Behind the picture in a locket we want a red lining that sparkles as the locket moves. It is stuck to a domed oval floor, 3.3 mm below the locket's edge at the centre and 2.2 mm below it at 10 mm across. It has to drop in through an oval opening of 28.4 x 22.9 mm. Above it sits a clear window, its underside 2.5 mm below the edge at the centre and 1.5 mm at 10 mm across, and a print up to 0.25 mm thick must still slide between. No load, some skin warmth; 10,000 a year.

Sparkle comes from many small mirrors at different angles, which a wrinkled bright foil gives in one pressing. Aluminium 1050 at 0.1 mm takes the embossing, and anodising dyes it red without hiding the shine.

Between floor and window there is about 0.7 mm, and the print needs 0.25 mm of it. The wrinkles are therefore at most 0.28 mm high. With foil and glue that makes 0.4 mm and leaves about 0.3 mm.

The wrinkles waver diagonally at a pitch of about 1.8 mm, so they flash at different angles. Toward the edge they turn into 30 radial gathers, up to 0.2 mm high, as the dome comes closer to the window there. They die out at the border, which lies flat for the glue.

The outline is 28.1 x 22.6 mm, 0.15 mm clear of the opening all round.

The model, in FreeCAD:

```python
"""Foil."""

from math import atan2, cos, hypot, pi, radians, sin, sqrt
import FreeCAD as App
import Part
from FreeCAD import Vector

LENGTH, WIDTH, SHEET = 30, 24.5, 0.3
DEPTH = 3.6
WALL, CORNER_R = 1.2, 0.9  # the locket's straight wall below its edge, and the radius from there into the dome
RIM_SHEET = 0.4
RIM_GAP = 0.08  # between the wall and the rim, the hoop whose inside is the oval opening
RIM_INSET = SHEET + RIM_GAP
FOIL_SHEET, GLUE = 0.1, 0.02  # the foil is stuck to the floor
CRINKLE_PITCH, CRINKLE_ANGLE, CRINKLE_MARGIN = 1.8, 40, 0.6
GATHERS = 30  # radial, round the foil's edge
CRINKLE_HEIGHT, GATHER_HEIGHT = 0.28, 0.2
LINING_PLAY = 0.15  # the foil and the window's ends clear the rim by this much, and the window's sides the wall


def crown_radius():
    """Of the dome, across the oval; it runs tangent into the corner radius."""
    flat, rise = WIDTH / 2 - CORNER_R, DEPTH - WALL
    return (flat**2 + rise**2 - CORNER_R**2) / (2 * (rise - CORNER_R))


def oval(inset=0):
    """Half axes of a shell's outline, inset from its outside."""
    return WIDTH / 2 - inset, LENGTH / 2 - inset


def floor_z(x, y):
    """Height of a shell's floor, inside."""
    across, along = oval(SHEET)
    return crown_radius() - DEPTH - sqrt((crown_radius() - SHEET) ** 2 - x**2 - (y * across / along) ** 2)


def foil_oval():
    return oval(RIM_INSET + RIM_SHEET + LINING_PLAY)


def crinkled_face():
    """The foil's underside: wavering diagonal wrinkles that turn into radial gathers, and die out at the edge."""
    across, along = foil_oval()
    c, s = cos(radians(CRINKLE_ANGLE)), sin(radians(CRINKLE_ANGLE))

    def point(x, y):
        u = (x * c + y * s) * 2 * pi / CRINKLE_PITCH
        v = (y * c - x * s) * 2 * pi / CRINKLE_PITCH
        out = hypot(x / across, y / along)
        wrinkle = CRINKLE_HEIGHT * (1 + sin(v + 1.5 * sin(u / 2 + sin(v / 3)) + 2 * sin(u / 5 - v / 7))) / 2
        gather = GATHER_HEIGHT * (1 + sin(GATHERS * atan2(y, x) + sin(u / 3) + sin(v / 5))) / 2
        swell = 0.65 + 0.35 * sin(2 * u / 3 - v / 3 + 2 * sin(v / 4))
        border = min(max(5 * out - 3, 0), 1)
        fade = min(max((1 - out) * across / CRINKLE_MARGIN - 0.5, 0), 1)
        return Vector(x, y, floor_z(x, y) + GLUE + (wrinkle + border * (gather - wrinkle)) * swell * fade)

    step = CRINKLE_PITCH / 4
    xs, ys = ([k * step for k in range(-n, n + 1)] for n in (round(half / step) + 2 for half in (across, along)))
    parameters = [float(k) for k in range(len(xs))]
    wires = []
    for y in ys:
        curve = Part.BSplineCurve()
        curve.interpolate(Points=[point(x, y) for x in xs], Parameters=parameters)
        wires.append(Part.Wire([curve.toShape()]))
    return Part.makeLoft(wires, False, False, False, 8).Faces[0]


sheet = crinkled_face().extrude(Vector(0, 0, FOIL_SHEET))
across, along = foil_oval()
ellipse = Part.Ellipse(Vector(0, along, 0), Vector(across, 0, 0), Vector(0, 0, 0))
outline = Part.Face(Part.Wire([ellipse.toShape()])).extrude(Vector(0, 0, -DEPTH))

result = sheet.common(outline)
Part.show(result)
```
